- Closes the left side of a prosthetic hand's wrist stand, keeps the release bolt in and guides its peg. Ten a year, dry indoor use.
- Datum: x along the wrist axle, z up from the foot's underside; the axle is at z 48.
- Column: joint face at x −8.3, 31 mm deep, tapering above z 42.5 to 8 mm radius round the axle; foot top at z 11. M3 threads at y ±10.5, z 17.5.
- The column's bearing ear reaches x −17: 26 wide from z 22.5 to 42, 6.5 radius round the axle, 13 wide below.
- The hand's tongue swings 32° each way, from x −14 inward. Upright, it spans y −15 to 13 from z 48 up, and has an 8 mm radius round the axle.
- Bolt: 6.4 wide, z 17.8 to 33.1, outer face at x −18.5; it may come 1 mm further out. Its 5.5 mm peg, at z 30, ends at x −36 and must stand 12 mm proud.
- The axle's 7 mm flange and screw go in from outside.
- Load: the bolt's spring, about 3 N.

The axle runs in the column and its ear, so this piece carries no bearing and needs no accurate face. That makes it a plain PA12 powder print, with nothing reamed.

It continues the column's outline out to x −21, which leaves 15 mm of peg standing proud. The edges have a 2.5 mm radius. Inside, the ear has 0.3 mm of room all round, and the space that the tongue sweeps is cut away.

The bolt's chamber ends at x −19.5, 1 mm beyond the bolt's normal place, so the lock can seat deeper before the bolt touches. The remaining 1.5 mm wall holds back a 3 N spring and guides the peg in a 5.9 mm hole.

Two M3 cap screws sink into 6 mm counterbores and clamp 9.3 mm of nylon. A 7.6 mm hole lets the axle's flange and screw pass, so the hand comes off with the cheek in place. The underside stops 0.2 mm above the foot, so that the joint face closes first.

CAD program (CadQuery, mm):

```python
"""Wrist cheek. A cap over the column's ear: it guides the peg and keeps the bolt in, and carries no bearing."""

import math
import cadquery as cq

GAP = 0.3
CLEAR_D = {2: 2.2, 2.2: 2.6, 2.5: 2.9, 3: 3.4}
CAP_BORE = {2.5: 5.0, 3: 6.0}               # counterbores for ISO 4762
LEAD_IN, FIT = 0.8, 0.2                     # above the peg, in the bolt's chamber; a side round peg and bolt, and under the cheek
PALM_FRONT = -15
FOOT_T = 11
COLUMN_X, COLUMN_Y, COLUMN_R, SEAM_X, WRIST_Z, CROWN_R, TAPER_Z, TAPER_R = (-21, 22), 15.5, 2.5, -8.3, 48, 8, 42.5, 4
TONGUE_X = (-14, 3.7)
WRIST_RANGE = 32
EAR_X, EAR_Y, EAR_Z, EAR_R, EAR_NECK = -17, 13, (22.5, 42), 6.5, 6.5  # the column's ear under the cheek: both of the axle's bearings are in one piece
SHELF_Z = 44
PEG_D = 5.5
PEG_Z = 30
TAKE_UP = 1
BOLT_W = 6.4
CRANK_X = (-18.5, -16)
BOLT_LOW = 17.8
FLANGE_D = 7
CHEEK_SCREWS, HEAD_SEAT_X = [(-10.5, 17.5), (10.5, 17.5)], -17.6


def polar(r, angle):
    return r * math.cos(math.radians(angle)), r * math.sin(math.radians(angle))


def block(xs, ys, zs):
    size = [abs(b - a) for a, b in (xs, ys, zs)]
    return cq.Workplane("XY").box(*size).translate((sum(xs) / 2, sum(ys) / 2, sum(zs) / 2))


def rods(x, points, d, length):
    """Cylinders along X from x, at points (y, z); a negative length runs toward -X."""
    return cq.Workplane("YZ", origin=(x, 0, 0)).pushPoints(points).circle(d / 2).extrude(length)


def gable(x, half, shoulder, crown, foot=FOOT_T):
    """A cheek's outline, tapered toward the axle so that the heel can swing."""
    drop = shoulder - WRIST_Z
    y, z = polar(crown, math.degrees(math.atan2(drop, half) + math.acos(crown / math.hypot(half, drop))))
    return (
        cq.Workplane("YZ", origin=(x, 0, 0))
        .moveTo(-y, WRIST_Z + z)
        .threePointArc((0, WRIST_Z + crown), (y, WRIST_Z + z))
        .lineTo(half, shoulder)
        .lineTo(half, foot)
        .lineTo(-half, foot)
        .lineTo(-half, shoulder)
        .close()
    )


def cheek_body():
    """The column's left side, up to the seam."""
    return (
        gable(COLUMN_X[0], COLUMN_Y, TAPER_Z, CROWN_R, FOOT_T + FIT)
        .extrude(SEAM_X - COLUMN_X[0])
        .edges("|X")
        .filter(lambda e: abs(e.Center().z - TAPER_Z) < GAP)
        .fillet(TAPER_R)
        .faces("<X")
        .edges()
        .filter(lambda e: e.Center().z > FOOT_T + 1)
        .fillet(COLUMN_R)
    )


def ear(grow=0.0):
    """The column's left bearing, with a neck between the cheek's screws; that much larger, its room in the cheek"""
    lug = gable(EAR_X - grow, EAR_Y + grow, EAR_Z[1] + grow, EAR_R + grow).extrude(SEAM_X - EAR_X + grow)
    for side in (1, -1):
        lug = lug.cut(block(COLUMN_X, (side * (EAR_NECK + grow), side * COLUMN_Y), (FOOT_T, EAR_Z[0] - grow)))
    return lug


def swing_room():
    """What the tongue sweeps in ear and cheek: the ear's shelf stops it at both ends of the wrist's swing."""
    inner = TONGUE_X[0] - GAP
    y, z = polar(GAP - PALM_FRONT, -WRIST_RANGE)
    dy, dz = polar(2 * COLUMN_Y, 90 - WRIST_RANGE)
    low, high = WRIST_Z + z, WRIST_Z + z + dz
    fan = (
        cq.Workplane("YZ", origin=(inner, 0, 0))
        .polyline([(0, WRIST_Z), (y, low), (y + dy, high), (-y - dy, high), (-y, low)])
        .close()
        .extrude(SEAM_X - inner)
    )
    shelf = (
        cq.Workplane("XZ")
        .polyline([(inner, SHELF_Z), (SEAM_X - 2.5, SHELF_Z), (SEAM_X, SHELF_Z - 2.5), (SEAM_X, 60), (inner, 60)])
        .close()
        .extrude(20, both=True)
    )
    return fan.union(rods(inner, [(0, WRIST_Z)], 2 * (CROWN_R + GAP), SEAM_X - inner)).union(shelf)


BOLT_WAY = (-BOLT_W / 2 - FIT, BOLT_W / 2 + FIT)

cheek = (
    cheek_body()
    .cut(swing_room())
    .cut(ear(GAP))
    .cut(rods(COLUMN_X[0], [(0, PEG_Z)], PEG_D + 2 * FIT, 20))
    .cut(block((CRANK_X[0] - TAKE_UP, SEAM_X), BOLT_WAY, (BOLT_LOW - FIT, PEG_Z + PEG_D / 2 + LEAD_IN)))
    .cut(rods(EAR_X, [(0, WRIST_Z)], FLANGE_D + 2 * GAP, -5))
    .cut(rods(HEAD_SEAT_X, CHEEK_SCREWS, CLEAR_D[3], 20))
    .cut(rods(HEAD_SEAT_X, CHEEK_SCREWS, CAP_BORE[3], -5))
)

result = cheek
```
